Molten polypropylene leaves a print head through this part as a fine strand: about 300 mm³/s through a 1 mm outlet at 50 bar, and up to 300 bar if it blocks. The barrel runs at 260 °C. Measured inward from its lower end, it has an M20 × 1.5 thread to 27 mm, then an Ø18.5 hole to a flat shoulder at 31 mm, where the Ø15 melt bore begins, its edge chamfered 0.5 mm to Ø16. The outlet must stand 32 mm below the barrel's end to clear a guard. No melt may stagnate at the joint or creep into the thread, and yards change nozzles themselves with a spanner. 120 are fitted new each year.

Where the nozzle seals matters most. If it sealed at the barrel's lower end, melt would fill the thread and char there. So it seals with its inner end against the shoulder at the bore, and its collar stays 0.5 mm clear of the barrel to make sure of that.

I turn it from 42CrMo4, which keeps its strength at 260 °C. The channel opens to Ø15 at the seal, the size of the barrel's bore, then narrows by cones through Ø13 and Ø4.5 to the 1 mm outlet. Inside the nozzle there is no flat ledge for melt to rest on. At the joint the barrel's chamfer makes one: it leaves a ring pocket 0.5 mm wide and deep over the nozzle's rim, where melt would stagnate. Opening the nozzle to Ø16 would only turn that pocket into a groove. So I ask the barrel's designer to take the 0.5 mm chamfer off and leave the Ø15 edge sharp and free of burrs. The nozzle's rim is Ø15 to suit, and the two bores then meet flush. No nozzle should go into a barrel that still has the chamfer. The fine bore is only 4 mm long, to limit the pressure it costs.

Apart from the seal's short rim, the most stressed wall is the 2.3 mm left in the groove behind the thread. At 300 bar it sees about 30 × (8.8² + 6.5²) / (8.8² − 6.5²) = 102 MPa at its bore. Two flats, 22 mm across on a Ø25 collar, take the spanner, and the tip tapers to Ø3.

The part in build123d (millimetres):

```python
"""Nozzle, on the z axis with its outlet down. The barrel's lower end is at z = -398, and inward is up."""

import math
from collections import namedtuple
from build123d import *

STOCK = 3  # metal over a milled flat, unless the flat gives its own
UP = (0, 0, 1)
DOWN = (0, 0, -1)


def plane(at, way):
    """The plane through a point that faces a way."""
    return Plane(at, x_dir=(0, 1, 0) if abs(way[0]) == 1 else (1, 0, 0) if way[0] == 0 else (way[2], 0, -way[0]), z_dir=way)


def place(at, way=UP):
    return plane(at, way).location


def corners(w, h, r=0, centre=(0, 0)):
    return [(centre[0] + i * w / 2, centre[1] + j * h / 2, r) for i, j in ((-1, -1), (1, -1), (1, 1), (-1, 1))]


def outline(points):
    """A sketch through corners (x, y) or (x, y, radius); a radius is cut down to what its two sides leave it."""
    if sum(a[0] * b[1] - a[1] * b[0] for a, b in zip(points, points[1:] + points[:1])) < 0:
        points = points[::-1]
    spots = [Vector(*p[:2]) for p in points]
    sides = [b - a for a, b in zip(spots, spots[1:] + spots[:1])]
    turns = [math.radians(sides[k - 1].get_angle(sides[k])) for k in range(len(spots))]
    reach = [p[2] * math.tan(turn / 2) if len(p) > 2 else 0 for p, turn in zip(points, turns)]
    room = [min(1, (edge.length - 0.2) / max(a + b, 1e-9)) for edge, a, b in zip(sides, reach, reach[1:] + reach[:1])]
    with BuildSketch() as sketch:
        with BuildLine():
            ends = []
            for k, spot in enumerate(spots):
                back, on, t = sides[k - 1].normalized(), sides[k].normalized(), max(0, reach[k] * min(room[k - 1], room[k]))
                ends.append((spot - back * t, spot + on * t))
                if t:
                    TangentArc(*ends[k], tangent=back)
            for (_, a), (b, _) in zip(ends, ends[1:] + ends[:1]):
                Line(a, b)
        make_face()
    return sketch.sketch


def prism(on, points, height, draft=0, edge=0, mode=Mode.ADD):
    """Extrudes an outline from a plane, with draft and a rounded far edge; a negative height goes behind the plane."""
    with BuildPart(mode=Mode.PRIVATE) as block:
        extrude(outline(points), abs(height), taper=draft)
        if edge:
            fillet(block.faces().sort_by(Axis.Z)[-1].edges(), edge)
        if height < 0:
            mirror(about=Plane.XY, mode=Mode.REPLACE)
    add(on.location * block.part, mode=mode)


def spin(on, profile, mode=Mode.ADD, arc=360):
    """Revolves a profile (r, z) about the normal of a plane."""
    revolve(on.location * (Plane.XZ * outline(profile)), Axis(on.origin, on.z_dir), arc, mode=mode)


Turning = namedtuple("Turning", "outside inside chamfer", defaults=((), 0.5))


def contour(steps, chamfer, sign):
    """The points (r, z) along a row of steps, with its outer corners chamfered; sign is -1 in a bore."""
    points = []
    for k, step in enumerate(steps):
        d0, z0, z1, d1 = *step[:3], step[3] if len(step) > 3 else step[0]
        before = sign * (d0 - (steps[k - 1][3:] or steps[k - 1])[0]) if k else 99
        after = sign * (d1 - steps[k + 1][0]) if k + 1 < len(steps) else 99
        c = chamfer if d0 == d1 and d0 > 6 and (sign < 0 or z1 - z0 > 6 * chamfer) else 0
        groove = lambda j: 0 < j < len(steps) - 1 and sign > 0 and steps[j][0] < min(steps[j - 1][0], steps[j + 1][0])
        points += [(d0 / 2 - sign * c, z0), (d0 / 2, z0 + c)] if c and before > 3 * c and not groove(k - 1) else [(d0 / 2, z0)]
        points += [(d1 / 2, z1 - c), (d1 / 2 - sign * c, z1)] if c and after > 3 * c and not groove(k + 1) else [(d1 / 2, z1)]
    return [p for k, p in enumerate(points) if not k or p != points[k - 1]]


def turned(shape, on=Plane.XY, mode=Mode.ADD):
    outside = contour(shape.outside, shape.chamfer, 1)
    inside = contour(shape.inside, shape.chamfer, -1) or [(0, outside[0][1]), (0, outside[-1][1])]
    spin(on, outside + inside[::-1], mode)


class Holes(namedtuple("Holes", "name way at d depth pitch through sink reamed above lead", defaults=(0, False, None, False, 0, 0))):
    """A row of a hole table. With a pitch the holes are tapped to their depth; sink is a counterbore (d, depth); above is metal over the face; lead is a chamfer."""

    @property
    def drilled(self):
        return self.depth + (0 if self.through else 3 * self.pitch)

    def tools(self):
        sink_d, sink = self.sink or (0, 0)
        steps = [(sink_d, self.above, -sink)] * bool(self.sink) + [(self.d, -sink if self.sink else self.above, -self.depth)]
        steps += [(self.d - self.pitch, -self.depth, -self.drilled)] * (self.drilled > self.depth)
        rim, *wall = [(d / 2, z) for d, top, low in steps for z in (top, low)]
        mouth = [(self.d / 2 + self.lead + self.above, self.above), (self.d / 2, -self.lead)] if self.lead else [rim]
        with BuildPart(mode=Mode.PRIVATE) as tool:
            spin(Plane.XY, [(0, self.above), *mouth, *wall, (0, -self.drilled)])
        return [place(p, self.way) * tool.part for p in self.at]

    def seats(self, lift=0):
        """Where the heads of the screws bear."""
        return [place(Vector(p) + Vector(self.way) * (lift - (self.sink or (0, 0))[1]), self.way) for p in self.at]

    def threads(self):
        ends = [(Vector(p), Vector(p) - Vector(self.way) * self.depth) for p in self.at if self.pitch]
        return [{"male": False, "d": self.d, "pitch": self.pitch, "from": tuple(a), "to": tuple(b)} for a, b in ends]


class Flat(namedtuple("Flat", "name way at w h stock r", defaults=(STOCK, 10))):
    """A rectangle that is milled flat, with the cutter's radius in its corners."""

    def tools(self):
        with BuildPart(mode=Mode.PRIVATE) as tool:
            prism(Plane.XY, corners(self.w, self.h, self.r), self.stock + 1)
        return [place(self.at, self.way) * tool.part]


def machine(*tables):
    """Cuts the faces and seats, then the holes."""
    cuts = [cut for table in tables for cut in table]
    for cut in sorted(cuts, key=lambda cut: isinstance(cut, Holes)):
        add(cut.tools(), mode=Mode.SUBTRACT, clean=False)


BORE_D = 15  # the barrel's bore: its edge is to be sharp, so that the nozzle's rim meets it flush
BARREL_END = -398
NOZZLE_THREAD, NOZZLE_TIP, NOZZLE_BORE, NOZZLE_FLATS = 20, -430, 1, 22
NOZZLE_THREAD_TOP, NOZZLE_TOP = BARREL_END + 24, BARREL_END + 31
NOZZLE_COLLAR = BARREL_END - 0.5  # the collar stays clear, so that the nozzle seals with its inner end, at the bore
NOZZLE = Turning(
    [(3, NOZZLE_TIP, NOZZLE_TIP + 16, 17), (25, NOZZLE_TIP + 16, NOZZLE_COLLAR), (17.6, NOZZLE_COLLAR, NOZZLE_COLLAR + 3), (NOZZLE_THREAD, NOZZLE_COLLAR + 3, NOZZLE_THREAD_TOP), (18, NOZZLE_THREAD_TOP, NOZZLE_TOP)],
    [(NOZZLE_BORE, NOZZLE_TIP, NOZZLE_TIP + 4), (NOZZLE_BORE, NOZZLE_TIP + 4, NOZZLE_TIP + 5, 4.5), (4.5, NOZZLE_TIP + 5, BARREL_END - 2), (4.5, BARREL_END - 2, BARREL_END + 0.5, 13), (13, BARREL_END + 0.5, NOZZLE_TOP - 1), (13, NOZZLE_TOP - 1, NOZZLE_TOP, BORE_D)],
    0,
)
NOZZLE_CUTS = [Flat("Spanner flat", DOWN, (0, way * (NOZZLE_FLATS / 2 + 4), BARREL_END - 4), 30, 8, 12.5, 3) for way in (-1, 1)]

with BuildPart() as nozzle:
    turned(NOZZLE)
    machine(NOZZLE_CUTS)

result = nozzle.part
```
